A patrol robot's drive chain is kept taut by bought spring tensioners, which hang beside a frame rail. This part joins one tensioner to the rail.

- The rail is a 20 mm square steel tube with a 1.2 mm wall. Datum: its outer face and its lower edge.
- The chain's middle plane runs 20.2 mm outboard of that face.
- The tensioner's foot is 42 mm wide and 14 mm high. Its back lies 18.3 mm inboard of the chain's middle plane.
- The foot has two M4 screws, 30 mm apart on a level line 34 mm below the rail's lower edge. They are driven from outboard; the inboard side is hard to reach.
- The shoe presses down on the chain with 20 to 40 N, so the bracket is pushed upward.
- The place is greasy and dusty, behind a cover.
- 800 are needed a year.

The load is small, but it acts to one side. 40 N at 19 mm from the plate's middle gives 0.77 N m of bending.

A flat plate of 1.9 mm S235 fills the space between rail face and tensioner foot exactly, so it needs no fold. It is laser cut, laps 10 mm up the rail's face and is welded there, then coated with the frame.

It is 46 mm wide at the tensioner and narrows to 24 mm at its top. At the rail's lower edge it is still 30 mm wide: 770 / (30 × 1.9² / 6) = 43 MPa, well below the steel's yield.

Sheet this thin holds too little M4 thread. The two 5.4 mm holes take clinch nuts, pressed in before welding, so the tensioner can be changed from outboard with one key.

CAD program (CadQuery, mm):

```python
"""Tensioner bracket. y points up from the face of the tensioner's shoe, 151 below the rail's lower edge; z points outboard from the rail's outer face."""

import cadquery as cq


def pair(pitch, x=0, y=0):
    return [(x - pitch / 2, y), (x + pitch / 2, y)]


TOWER_T = 1.9
CLINCH_HOLE = {3: 4.2, 4: 5.4, 6: 8.7}
TUBE = 20
RAIL_Z = 440
SHOE_Z = 289
TENSIONER_TOP = 124
TENSIONER_SCREWS = pair(30, 0, 117)

low, top = TENSIONER_TOP - 15, RAIL_Z + TUBE / 2 - SHOE_Z

result = (
    cq.Workplane("XY")
    .polyline([
        (23, low), (23, TENSIONER_TOP), (12, top),
        (-12, top), (-23, TENSIONER_TOP), (-23, low),
    ])
    .close()
    .extrude(TOWER_T)
    .edges("|Z and (not >Y)").fillet(5)
    .edges("|Z and >Y").fillet(2)
    .faces(">Z").workplane(origin=(0, 0, 0))
    .pushPoints(TENSIONER_SCREWS)
    .hole(CLINCH_HOLE[4])
)
```
